The push rod of a 250 mm stroke electric cylinder carries 4,058 N at peak from the piston to a threaded end fitting, through a bush of 35.02 to 35.04 mm and a dirt wiper. From the rod's rear end: the piston has an M33 x 1.5 thread up to a 35 mm locating bore whose floor is at 27 mm, and a 28 mm nut body reaches 12 mm into the rod. A 24.9 mm screw support slides along inside it. At the rear stop the cylinder's front face is at 322 mm, and no hole in the rod may enter the wiper there. The end fitting has a 34 mm collar, a 28.46 mm pilot 7 mm long and an M28 x 1.5 thread, 36 mm in all, and is locked by a small set screw. Chips settle on the exposed length. Volume: 500 a year.

A screw has to pass up the middle, so this starts as C45 tube with a 25.4 mm bore. The outside is ground to 34.93 mm and hard chromed to 35 f7, which runs in the bush and resists chips.

At the rear the bore opens to 28.6 mm for 14 mm to clear the nut. That leaves the thinnest wall, under the M33 thread's root: even with all the peak load on it, 4,058 / 120 mm² = 34 MPa. A shoulder at 27 mm takes the push directly on the piston.

The front socket has a 28.5 mm pilot bore 8 mm deep, then thread to 39 mm, with a relief at the bottom.

At 331 mm long, 9 mm shows at the rear stop. The countersunk M4 lock hole, 4 mm from the tip, stays 2.7 mm outside the wiper there. The tip tapers to 34 mm to meet the collar and lead the wiper on.

The model, in FreeCAD:

```python
"""Long rod."""

import FreeCAD as App
import Part
from FreeCAD import Vector

LEAD_IN = 0.5
M4_D = 4
FLANGE_THICK = 14
BOSS_HEIGHT = 4
FLANGE_TOP = FLANGE_THICK + BOSS_HEIGHT
RETAINER_Z = 5
RETAINER_THICK = 4.5
REAR_BUMPER_THICK = 9.5
REAR_BUMPER_Z = RETAINER_Z + RETAINER_THICK
NUT_FLANGE = 10
PISTON_LENGTH = 50
ROD_D, ROD_BORE = 34.93, 25.4  # 35 f7 once it is plated
ROD_THREAD_D = 33
ROD_THREAD = 27
ROD_PILOT = 3
ROD_SLEEVE_D, ROD_SLEEVE = 28.6, 14  # the rod passes over the ball nut
RELIEF, RELIEF_UNDER, RELIEF_OVER = 3, 2.3, 0.5  # thread reliefs, their diameters to DIN 76
COLLAR_D = 34
SHANK_THREAD_D = 28
SOCKET_D, SOCKET_PILOT, SOCKET_THREAD = 28.5, 8, 39
LOCK_SCREW_BACK = 4
LOCK_SCREW_SINK = 4.6
ROD_TAPER = 1.5  # the tip tapers to the collar, and leads the wiper on
ROD_SHOWING = 9
NUT_HOME = REAR_BUMPER_Z + REAR_BUMPER_THICK
ROD_Z = NUT_FLANGE + PISTON_LENGTH - ROD_PILOT - ROD_THREAD  # from the nut's rear face
BARREL = 353


def rod_length(barrel):
    return barrel + FLANGE_TOP + ROD_SHOWING - NUT_HOME - ROD_Z


def half_section(points):
    """The face of a turned piece from its (diameter, z) corners."""
    corners = [Vector(d / 2, 0, z) for d, z in points]
    return Part.Face(Part.makePolygon(corners + corners[:1]))


length, neck = rod_length(BARREL), ROD_THREAD_D - RELIEF_UNDER
thread_end = length - SOCKET_THREAD
relief_d = SHANK_THREAD_D + RELIEF_OVER

profile = half_section([
    # outside, from the rear end to the tip
    (ROD_SLEEVE_D, 0),
    (ROD_THREAD_D - 4 * LEAD_IN, 0),
    (ROD_THREAD_D, 2 * LEAD_IN),
    (ROD_THREAD_D, ROD_THREAD - RELIEF),
    (neck, ROD_THREAD - RELIEF),
    (neck, ROD_THREAD),
    (ROD_D, ROD_THREAD),
    (ROD_D, length - ROD_TAPER),
    (COLLAR_D, length),
    # inside, from the socket back to the sleeve
    (SOCKET_D + 2 * LEAD_IN, length),
    (SOCKET_D, length - LEAD_IN),
    (SOCKET_D, length - SOCKET_PILOT),
    (SHANK_THREAD_D, length - SOCKET_PILOT),
    (SHANK_THREAD_D, thread_end),
    (relief_d, thread_end),
    (relief_d, thread_end - RELIEF),
    (ROD_BORE, thread_end - RELIEF),
    (ROD_BORE, ROD_SLEEVE + LEAD_IN),
    (ROD_BORE + 2 * LEAD_IN, ROD_SLEEVE),
    (ROD_SLEEVE_D, ROD_SLEEVE),
])
rod = profile.revolve(Vector(0, 0, 0), Vector(0, 0, 1), 360)

# countersunk lock screw hole, through one wall
screw_at, inward = Vector(ROD_D / 2, 0, length - LOCK_SCREW_BACK), Vector(-1, 0, 0)
hole = Part.makeCylinder(M4_D / 2, ROD_D / 4, screw_at, inward)
sink = Part.makeCone(LOCK_SCREW_SINK / 2, 0, LOCK_SCREW_SINK / 2, screw_at, inward)

result = rod.cut(hole.fuse(sink))
Part.show(result)
```
